We need the front closure of a 46 mm robot joint. It takes the mounting bracket and passes the joint's whole reaction, 46 N·m for half a second, into it.

Measure from the mounting face into the joint; angles are about the axis, clockwise as you look at that face.
- Bracket: eight M3 screws on 41 mm, first at 32.5°, entering 3.5 to 5.5 mm.
- Sleeve behind, 46 mm outside: its face may lie up to 4 mm back. It has eight M2 threads on 40.5 mm, first at 10°, and clears the bracket's screw tips.
- Four hardened 2.5 mm pins stand 2.3 mm out of the sleeve on 41 mm, first at 21.25°. They carry the torque.
- A ball bearing's outer ring, 37 mm outside and 35 inside, lies flush with the sleeve's face and must stay in.
- The output flange, 34.4 mm, turns in the middle.

Dust and splashes reach it. 1,500 a year.

The bracket's screws may enter only 3.5 mm, so the ring is 3.5 mm thick and threaded right through. That is less than seven full turns of M3, which is why it is 7075 and not a softer alloy. It is turned from tube, drilled, tapped and anodised black.

The bore is 35 mm. It leaves 0.3 mm round the flange, a narrow path for dust, and the metal outside it covers the bearing's outer ring.

Each pin carries 46,000/(4 × 20.5) = 561 N. Its hole is 2.52 mm wide and reamed 2.5 mm deep from behind. After the chamfers, 1.85 mm of pin bears fully, at 121 MPa. The 2.4 mm hole under it goes 3 mm deep and must be finished with a flat-ended drill. That leaves a 0.5 mm floor, so the mounting face stays closed there; an ordinary 118° point is 0.72 mm long and would break through.

The M2 heads are countersunk to 0.2 mm below the face, so the bracket seats on the ring and not on screws.

CAD program (FreeCAD, mm):

```python
"""Front ring."""

import math
import FreeCAD as App
import Part
from FreeCAD import Vector

LEAD_IN = 0.3
EDGE = 0.15
M2 = 2
M2_CLEAR = 2.2
M3 = 3
HEAD_H = 1.2
CONE_D = M2 + 2 * HEAD_H  # ISO 15065 countersink
SINK_D, SUNK = 4, 0.2  # an axial screw's cone lies in a shallow bore, its head below the face
SINK_BORE = SUNK + (CONE_D - SINK_D) / 2
BODY_D = 46
FRONT_RING_L = 3.5
FRONT_RING_BORE, FRONT_RING_CHAMFER = 35, 0.5
FACE_PCD, FACE_SCREWS = 40.5, 8
MOUNT_PCD = 41  # the M3 threads lie between the screws, 0.25 further out to leave a wall to the bearing's seat
FACE_STEP = 360 / FACE_SCREWS
MOUNT_BEVEL = 0.2
CHANNEL_ANGLE = 305
FRONT_SCREW_ANGLE = -CHANNEL_ANGLE % FACE_STEP
RING_SEAT = 41
# m6 pins in the sleeve behind, proud into this ring
KEY_D, KEY_PROUD, KEY_COUNT = 2.5, 2.3, 4  # at stall they bear with 120 MPa in the front ring
KEY_ANGLE = FRONT_SCREW_ANGLE + FACE_STEP / 4
KEY_PLAY, KEY_END, REAM_STOCK, REAM_ROOM = 0.02, 0.2, 0.1, 0.5
FRONT_RING = (
    [(BODY_D, 0, FRONT_RING_CHAMFER), (BODY_D, FRONT_RING_L, EDGE)],
    [(FRONT_RING_BORE, 0, EDGE), (FRONT_RING_BORE, FRONT_RING_L, LEAD_IN)])

UP, DOWN = Vector(0, 0, 1), Vector(0, 0, -1)


def spaced(count, first=0):
    return [first + k * 360 / count for k in range(count)]


def bolt_circle(diameter, count, first=0, z=0):
    return [Vector(diameter / 2 * math.cos(math.radians(angle)),
                   diameter / 2 * math.sin(math.radians(angle)), z)
            for angle in spaced(count, first)]


def half_section(outline):
    """Outside and inside as a face in the XZ plane, with the chamfers cut."""
    outside, inside = outline
    loop = outside + inside[::-1]
    spots = [Vector(d / 2, 0, z) for d, z, chamfer in loop]
    points = []
    for k, spot in enumerate(spots):
        for other in (spots[k - 1], spots[(k + 1) % len(spots)]):
            points.append(spot + (other - spot).normalize() * loop[k][2])
    return Part.Face(Part.makePolygon(points + points[:1]))


def countersunk_hole(place, axis, radius, sink_radius, depth):
    """A hole from this place along the axis, with a 90 degree countersink."""
    sink = Part.makeCone(sink_radius, radius, sink_radius - radius, place, axis)
    return Part.makeCylinder(radius, depth, place, axis).fuse(sink)


def bevelled_hole(place, axis, diameter, depth, bevel=EDGE):
    return countersunk_hole(place, axis, diameter / 2, diameter / 2 + bevel, depth)


def sunk_hole(place, depth):
    bore = Part.makeCylinder(SINK_D / 2, SINK_BORE, place, UP)
    return bore.fuse(countersunk_hole(place + UP * SINK_BORE, UP, M2_CLEAR / 2, SINK_D / 2, depth))


def key_hole(place, depth, play=0):
    """Reamed to this depth, in a drilled hole that goes a little further."""
    reamed = bevelled_hole(place, DOWN, KEY_D + play, depth)
    return reamed.fuse(Part.makeCylinder((KEY_D - REAM_STOCK) / 2, depth + REAM_ROOM, place, DOWN))


FRONT_SCREW_PLACES = bolt_circle(FACE_PCD, FACE_SCREWS, FRONT_SCREW_ANGLE)
MOUNT_PLACES = bolt_circle(MOUNT_PCD, FACE_SCREWS, FRONT_SCREW_ANGLE + FACE_STEP / 2)
KEY_PLACES = bolt_circle(RING_SEAT, KEY_COUNT, KEY_ANGLE, FRONT_RING_L)

ring = half_section(FRONT_RING).revolve(Vector(0, 0, 0), UP, 360)
holes = [sunk_hole(place, FRONT_RING_L) for place in FRONT_SCREW_PLACES]
holes += [bevelled_hole(place, UP, M3, FRONT_RING_L, MOUNT_BEVEL) for place in MOUNT_PLACES]  # mounting face: 8 x M3
holes += [key_hole(place, KEY_PROUD + KEY_END, KEY_PLAY) for place in KEY_PLACES]

result = ring.cut(holes).removeSplitter()
Part.show(result)
```
